A toy robot's foot contains a motor and three gear stages. You have the larger half of their housing; a lid closes on it at z = 0. Origin on the wheel axle, x back, y up, case towards −z.

- Axle: 2 mm, turning, right through.
- Fixed 2 mm gear pins at (−12.3, 2.2) and (−24.8, 2.2), and a 3 mm pin at (−22, 19) for a 4 mm thick leg link that leaves upwards at z = −1.5; the link's hub on this pin is 8 mm wide. Pins end at z = −10.5.
- Gears end at z = −5.8 on the axle, then −6.2 and −2.2.
- Motor: 20 mm high, 15 wide, 25 long, at (−37.3, 2.2), front face at z = −3.5; behind, a round boss 10 mm across and 2 long, and the tags.
- The wheel begins at z = −13.
- Ankle: the shin has a tapered bore at (−7, 23), 7.26 mm across at z = −12.8 and 7.09 at z = −19.8.
- The foot's shells grip it between z = −3 and 0, with 2.6 mm screws at (−85, 1) and (28, −1).

Peak wheel torque is 0.08 N m, and one foot may carry 9 N. We build 120,000 a year.

One moulding should hold axle, pins and motor, because their distances decide whether the gears mesh. I choose PA6: it takes grease, and the steel axle can run in it without a bush. The peak torque puts only 8 N on a tooth at the axle gear's 10 mm radius.

The tub is 12.5 mm deep, which leaves 0.5 to the wheel's hub. The axle's bore is 2.1 mm; the fixed gear pins have 2.04 mm seats with parallel walls, so that they stand upright. Bosses end 0.3 mm from the gears.

The motor goes into a deeper cup. Four narrow ribs with parallel crests keep the can on its axis in spite of the cup's draft, and a window in the floor passes tags and leads.

The ankle pivot is a hollow stub, 7 mm across and 7 mm long. Two lugs, 3 mm thick, reach out to the foot's screws, so the foot's own screws hold the drive. A slot at the top lets the link swing.

CAD program (CadQuery, mm):

```python
"""Drive case."""

import math
import cadquery as cq


ANKLE_Z = 38
LEG_Y = 15
LINK_OFFSET = (-15, -4)  # the leg link's pins from hip and ankle, back and up
CASE_WALL = 1.4
TAPER = 0.012
BORE_TAPER = 0.0095
FIT = 0.1
SEAT_L = 6
PILOT_L = 21.5
PILOT_D = 2.08
CLEAR_D = 2.8
POST_D, SPIGOT = 5.5, 1.5
MODULE = 0.5
PINION = 10
WHEEL = 40
WHEEL_W = 3
PINION_W = 4.7
PIN_D = 2
END_PLAY = 0.3
MOTOR_D = 20
MOTOR_FLAT = 15
MOTOR_L = 25
MOTOR_TAIL = (10, 2)
TAG_SLOT = (17.4, 5)
AXLE_Y = 22
TYRE_D = 30
DRIVE_HALF, LUG = 11, 2 * SPIGOT  # half the case's width; its lugs lie in the middle
DRIVE_MID = -LUG / 2
DRIVE_DEPTH = DRIVE_HALF - DRIVE_MID
DRIVE_CASE = [(23, -7, 6), (9, -12.4, 12), (-5, -12.4, 20), (-17, -10.4, 20), (-47, -10, 6), (-47, 14, 8), (-41, 24, 6), (-12, 30, 8), (0, 30, 6),
              (4, 14, 6), (23, 6, 6)]
DRIVE_SCREWS, DRIVE_TRAIN = [(16.5, 0), (-37, 17.5)], (170, 180, 180)  # the way from each shaft to the next
DRIVE_GEAR_Z, DRIVE_MOTOR_Z = (-5.8, 1.5, 5.5), -3.5  # axle gear, second and first compound
DRIVE_LUGS = [[(-45.9, 0.8), (-79, 0.8), (-82, -3, 2), (-89, -3, 3), (-89, 5, 3), (-80, 9, 6), (-45.9, 12)],
              [(22, -4.5), (32, -4.5, 3), (32, 3, 3), (22, 3)]]
ANKLE_D = 7
ANKLE_L = 7
LINK_PIN_D = 3
LINK_T = 4
LINK_HUB = 8
FOOT_SCREWS = [(63, 16), (-50, 14)]


def on_circle(radius, angle, origin=(0, 0)):
    return (origin[0] + radius * math.cos(math.radians(angle)), origin[1] + radius * math.sin(math.radians(angle)))


def inset(corners, by):
    """The outline moved inward."""
    ring = [cq.Vector(c[0], c[1], 0) for c in corners]
    turn = math.copysign(1, sum(a.cross(b).z for a, b in zip(ring, ring[1:] + ring[:1])))
    out = []
    for corner, a, b, c in zip(corners, ring[-1:] + ring, ring, ring[1:] + ring[:1]):
        u, v = (b - a).normalized(), (c - b).normalized()
        sine = u.cross(v).z
        move = (v - u) * (1 / sine) if abs(sine) > 1e-6 else cq.Vector(-u.y, u.x, 0)
        p = b + move * (by * turn)
        out.append((round(p.x, 12), round(p.y, 12), *(max(r - math.copysign(1, sine * turn) * by, 0.3) for r in corner[2:])))
    return out


def outline(corners, high=0):
    """A closed wire through corners (x, y), or (x, y, radius) where one is rounded."""
    ring, runs = [cq.Vector(c[0], c[1], high) for c in corners], []
    for corner, a, b, c in zip(corners, ring[-1:] + ring, ring, ring[1:] + ring[:1]):
        r = corner[2] if len(corner) > 2 else 0
        if not r:
            runs.append([b])
            continue
        u, v = (a - b).normalized(), (c - b).normalized()
        half = u.getAngle(v) / 2
        reach = min(r / math.tan(half), 0.49 * (a - b).Length, 0.49 * (c - b).Length)
        middle = b + (u + v).normalized() * (reach * (1 - math.sin(half)) / math.cos(half))
        runs.append([b + u * reach, middle, b + v * reach])
    edges = []
    for run, after in zip(runs, runs[1:] + runs[:1]):
        if len(run) > 1:
            edges.append(cq.Edge.makeThreePointArc(*run))
        edges.append(cq.Edge.makeLine(run[-1], after[0]))
    return cq.Wire.assembleEdges(edges)


def tapered(corners, levels):
    """A solid through the outline at each level (height, inset); its flat sides are true planes."""
    loft = cq.Solid.makeLoft([outline(inset(corners, by), high) for high, by in levels], True)
    faces = []
    for face in loft.Faces():
        flat = all(edge.geomType() != "CIRCLE" for edge in face.Edges())
        faces.append(cq.Face.makeFromWires(face.outerWire()) if flat and face.geomType() == "BSPLINE" else face)
    return cq.Workplane(obj=cq.Solid.makeSolid(cq.Shell.makeShell(faces)))


def pod(corners, depth, wall=0):
    """A drafted tub down from the parting, wall inside its skin."""
    return tapered(corners, [(0.3 + wall / 4, wall), (wall - depth, wall + depth * TAPER)])


def about(spot, profile):
    """A profile (radius, depth) turned about the draw; depths count down from the parting."""
    plane = cq.Plane(origin=(*spot, 0), xDir=(1, 0.6, 0), normal=(-0.6, 1, 0))
    return cq.Workplane(plane).polyline(profile).close().revolve(360, (0, 0, 0), (0, 1, 0))


def stud(spot, d, z0, z1, taper=0):
    """A round boss or bore along the draw, d across at z0, that grows by taper towards z1."""
    return about(spot, [(0, z0), (d / 2, z0), (d / 2 + taper * abs(z1 - z0), z1), (0, z1)])


def train(ways):
    """Each shaft's place, from the last wheel back along ways."""
    shafts = [(0, 0)]
    for way in ways:
        shafts.append(on_circle(MODULE * (WHEEL + PINION) / 2, way, shafts[-1]))
    return shafts


def pin_boss(spot, gear_face, d=3.6):
    """The boss in a gear case that reaches a gear's face."""
    return stud(spot, d, END_PLAY - gear_face, 16, TAPER)


def pin_seat(spot, floor, d=PIN_D + 0.04):
    """A bore that is parallel from its floor, and so holds a pin upright."""
    return about(spot, [(0, floor), (d / 2, floor), (d / 2, floor - SEAT_L), (d / 2 + 12 * BORE_TAPER, floor - SEAT_L - 12), (0, floor - SEAT_L - 12)])


def motor_outline(spot, angle, grow):
    """A motor's seat from behind, its long way at angle."""
    corners = inset([(9.7, 3.9, 8), (6.9, 7.5, 1), (-6.9, 7.5, 1), (-9.7, 3.9, 8), (-10.4, 0.01, 8), (-9.7, -3.9, 8), (-6.9, -7.5, 1),
                     (6.9, -7.5, 1), (9.7, -3.9, 8), (10.4, 0, 8)], -grow)
    return [(*on_circle(math.hypot(x, y), math.degrees(math.atan2(y, x)) + angle, spot), r) for x, y, r in corners]


def motor_cup(spot, angle, face, wall):
    return tapered(motor_outline(spot, angle, CASE_WALL + 0.1), [(-3 + wall / 4, wall - 0.3), (face - MOTOR_L - CASE_WALL + wall, wall)])


def motor_ribs(spot, angle, face):
    """Four crush ribs with parallel crests hold the can on its axis from end to end."""
    low = face - MOTOR_L - 0.5

    def ring(r, back, high, crest):
        return cq.Wire.makePolygon([cq.Vector(r, -crest / 2, high), cq.Vector(back, -0.8 - crest, high),
                                    cq.Vector(back, 0.8 + crest, high), cq.Vector(r, crest / 2, high)], close=True)

    ribs = []
    for k in range(4):
        r = (MOTOR_FLAT if k % 2 else MOTOR_D) / 2 + 0.01
        rib = cq.Solid.makeLoft([ring(r, r + 1.7, low, 0.7), ring(r, r + 1.45, face - 1, 0.25), ring(r + 0.4, r + 1.44, face, 0.24)], True)
        ribs.append(rib.moved(cq.Location(cq.Vector(*spot, 0), cq.Vector(0, 0, 1), angle + 90 * k)))
    return ribs


def tag_window(spot, face):
    """The opening in a cup's floor for the motor's rear boss, tags, capacitor and leads."""
    long, wide = TAG_SLOT
    floor = cq.Workplane("XY", origin=(*spot, face - MOTOR_L - 4))
    return floor.rect(wide, long).extrude(5).edges("|Z").fillet(1).union(floor.circle((MOTOR_TAIL[0] + 0.1) / 2).extrude(5))


AXLE, SECOND, FIRST, DRIVE_MOTOR = train(DRIVE_TRAIN)
DRIVE_ANKLE = (LEG_Y - AXLE_Y, ANKLE_Z - TYRE_D / 2)
DRIVE_LINK = (DRIVE_ANKLE[0] + LINK_OFFSET[0], DRIVE_ANKLE[1] + LINK_OFFSET[1])


def drive_skin(wall):
    return (
        pod(DRIVE_CASE, DRIVE_DEPTH, wall)
        .union(stud(DRIVE_ANKLE, ANKLE_D - 2 * wall, DRIVE_DEPTH + ANKLE_L - wall, 4, TAPER))
        .union(motor_cup(DRIVE_MOTOR, 90, DRIVE_MOTOR_Z, wall))
    )


gear, second, first = DRIVE_GEAR_Z

# The room inside, less the bosses, posts and ribs that stand in it
inside = [
    pin_boss(AXLE, gear),
    pin_boss(SECOND, second - WHEEL_W - PINION_W),
    pin_boss(FIRST, first - WHEEL_W - PINION_W),
    pin_boss(DRIVE_LINK, DRIVE_MID - LINK_HUB / 2, 6),
    *motor_ribs(DRIVE_MOTOR, 90, DRIVE_MOTOR_Z),
    *(stud(spot, POST_D, -2, 60, TAPER) for spot in DRIVE_SCREWS),
]
room = drive_skin(CASE_WALL)
for solid in inside:
    room = room.cut(solid)

below = cq.Workplane("XY").box(400, 400, 200, centered=(True, True, False)).translate((0, 0, -200))
case = drive_skin(0).intersect(below).cut(room)

# Posts: a spigot above the parting, and a pilot bore for the thread
for spot in DRIVE_SCREWS:
    case = case.union(stud(spot, POST_D - 0.1, 0.5, -SPIGOT))
for spot in DRIVE_SCREWS:
    case = case.cut(stud(spot, PILOT_D, -SPIGOT - 0.5, min(DRIVE_DEPTH - CASE_WALL - 0.5, PILOT_L - SPIGOT), -BORE_TAPER))

# Pin bores
for spot, d in ((SECOND, PIN_D), (FIRST, PIN_D), (DRIVE_LINK, LINK_PIN_D)):
    case = case.cut(pin_seat(spot, 9.1 - DRIVE_MID, d + 0.04))
case = case.cut(pin_seat(AXLE, 13, PIN_D + FIT))

# Slot for the leg link
link_y = DRIVE_LINK[1] + 4.5
link_slot = (
    cq.Workplane("XY")
    .box(18, 35 - link_y, LINK_T + 1.2, centered=(True, False, True))
    .translate((DRIVE_LINK[0], link_y, DRIVE_MID))
)
case = case.cut(link_slot)

# Lugs and their screw holes
for lug in DRIVE_LUGS:
    case = case.union(cq.Workplane(obj=cq.Solid.extrudeLinear(outline(lug, -LUG), [], cq.Vector(0, 0, LUG))))
foot_holes = (
    cq.Workplane("XY", origin=(0, 0, -LUG - 1))
    .pushPoints([(-forward - AXLE_Y, up - TYRE_D / 2) for forward, up in FOOT_SCREWS])
    .circle(CLEAR_D / 2)
    .extrude(LUG + 2)
)

result = case.cut(foot_holes).cut(tag_window(DRIVE_MOTOR, DRIVE_MOTOR_Z))
```
